The owner of a combination lock presses this part with a pen to change the code. Heights are in mm above the body's bottom face.

- It works through a 4.84 hole in the bottom wall, whose inner face is at 2.6, and must stay captive and not stand proud.
- A guide bore of 7.04 lies between 4.1 and 5.3.
- It carries a stack of sleeves, 6.7 across with a 3.1 bore, whose lower end rests at 5.4. Pressed, it lifts them by 2.2 and enters the lowest dial's 7.04 bore, which starts at 5.75 and may sit off centre.
- A 2.6 shaft ends at 3.6 on the same axis. It drops by 1.6 when the lock opens and must not touch; at full press it is the stop.
- A forced wrong code pushes the stack down with 94 N.
- Rain can reach it. Yearly need: 200,000.

Acetal slides well in a plastic hole without relying on grease and does not rust, so the button is one small moulding.

A 4.6 mm stem runs in the wall. Above it a 6.7 mm shoulder keeps the button captive and passes the 94 N into the wall over about 17 mm², or 5.5 MPa.

The blind bore clears the shaft and ends at 1.4 mm height. That is 2.2 mm below the shaft's tip, so the tip stops the press at the right lift. When the shaft drops 1.6 mm, 0.6 mm of clearance is left.

The outer end sits 0.2 mm inside the body, with a shallow dimple to centre the pen. A 0.35 mm chamfer on the upper rim leads it into the dial's bore, even if the dial is off centre.

The part in CadQuery (millimetres):

```python
"""Reset button. Pressed with a pen, it lifts the sleeves' keys out of the dials."""

import cadquery as cq

PLAY = 0.12  # a side, in running fits
LIFT = 2.2
DIAL_W = 3.9
PITCH = 7.7
DIALS = [PITCH * k for k in (1, 2, 3, 4)]
SLEEVE_D = 6.8
SLEEVE_BELOW = 0.35
SLEEVES = [y - DIAL_W / 2 - SLEEVE_BELOW for y in DIALS]
STEM_D, STEM_FROM, RESET_SEAT, RESET_LEAD = 4.6, 0.2, 2.6, 0.35
SHAFT_D, BOLT_TIP = 2.6, 3.6

r, bore, top, floor = SLEEVE_D / 2, SHAFT_D / 2 + PLAY, SLEEVES[0], BOLT_TIP - LIFT
button = (
    cq.Workplane("XZ")
    .polyline([
        (0, STEM_FROM + 0.3), (0.8, STEM_FROM), (STEM_D / 2 - 0.2, STEM_FROM),
        (STEM_D / 2, STEM_FROM + 0.2), (STEM_D / 2, RESET_SEAT),
        (r - 0.04, RESET_SEAT), (r, top - RESET_LEAD), (r - RESET_LEAD, top),
        (bore + 0.04, top), (bore, floor), (0, floor),
    ])
    .close()
    .revolve(360, (0, 0, 0), (0, 1, 0))
)

result = button
```
